People steer a test head by two grips, one on each side of its sheet cover. The cover is 1.5 mm aluminium and would dent or tear round the screws. We need a reinforcement inside it, behind each grip.

The grip stands on two posts, 20 mm square, with M5 screws 92 apart that come from inside, with washers 10 across and 1 thick and heads 5 high. Allow 150 N sideways at the grip, 39 mm out from the sheet. Inside, a lagged heater pipe passes 11.5 mm from the sheet's inner face. The flat of the cover extends 31 mm forward of the screws' line and further to the rear. Volume is 600 a year.

The side load puts 150 × 0.039 = 5.9 N m into thin sheet. A flat strip behind it, 3 mm thick, is eight times as stiff in bending as the 1.5 mm cover, and joins both posts so that they share the load.

Thickness is limited by the pipe: 3 for the strip, 1 for the washer and 5 for the head make 9 of the 11.5 available. I make the strip 40 wide, twice the post, so that the load leaves the sheet well outside the post's edge, and 124 long, which puts 16 mm beyond each screw. The corners are rounded to 5, so they do not print through the cover. Two 5.5 holes complete it. It is laser-cut from 5052, the usual sheet for such work, and needs no bend.

The model, in CadQuery:

```python
"""Handle strip. Spreads a handle's load over the cover."""

import cadquery as cq

HANDLE_PITCH = 92
STRIP_SIZE, STRIP_T = (40, 124), 3  # behind each handle
CLEAR = {3: 3.4, 4: 4.5, 5: 5.5, 6: 6.6, 8: 9, 12: 13}
SIDES = (-1, 1)

strip = (
    cq.Workplane("XY")
    .box(*STRIP_SIZE, STRIP_T, centered=(True, True, False))
    .edges("|Z")
    .fillet(5)
    .faces(">Z")
    .workplane(origin=(0, 0, STRIP_T))
    .pushPoints([(0, s * HANDLE_PITCH / 2) for s in SIDES])
    .hole(CLEAR[5])
)

result = strip
```
